Inside a robot's dome, a lidar stands on a small plate high above the head's base plate. Four equal supports hold it.

- Clear distance between the two plates: 157 mm.
- Both plates are 3 mm aluminium with 4.5 mm holes for M4 screws, on a circle of 43 radius.
- The screws reach 7 mm past the lower plate and 9 mm past the upper.
- Lidar, plate and screws weigh 0.31 kg together.
- The tyres' tread shakes the robot at up to 65 Hz. The lidar's picture must not blur.
- Dry, up to 60 °C.
- 600 a year.

Weight is no problem for four posts; shaking is. With both ends held square, an 8 mm aluminium rod of this length has a side stiffness of 12 × 69,000 × 201 / 157³ = 43 N/mm. Four of them under 0.34 kg, with their own share counted, swing at about 110 Hz, well above the tread's 65. Posts of 6 mm would come out near 65 Hz, right on it.

So the post is plain 8 mm round bar in 6061, sawn a little long and faced to 157 at both ends on a lathe. It has an M4 thread 10 deep in each end, 1 mm more than the longer screw needs, and 2 mm of wall round it. The two ends are alike, so it can't be fitted the wrong way up. Flat, square ends matter more than the diameter, since they give the posts their stiffness.

The model, in FreeCAD:

```python
"""Mast post."""

import FreeCAD as App
import Part
from FreeCAD import Vector

HEAD_PLATE_Z = 839
HEAD_PLATE_T = 3
POST_D = 8
SEAT_Z = 999
HEAD_PLATE_TOP = HEAD_PLATE_Z + HEAD_PLATE_T

POST_L, POST_THREAD = SEAT_Z - HEAD_PLATE_TOP, 10


def make_mast_post():
    post = Part.makeCylinder(POST_D / 2, POST_L)
    for z in (0, POST_L - POST_THREAD):  # M4
        post = post.cut(Part.makeCylinder(2, POST_THREAD, Vector(0, 0, z)))
    return post


result = make_mast_post()
Part.show(result)
```
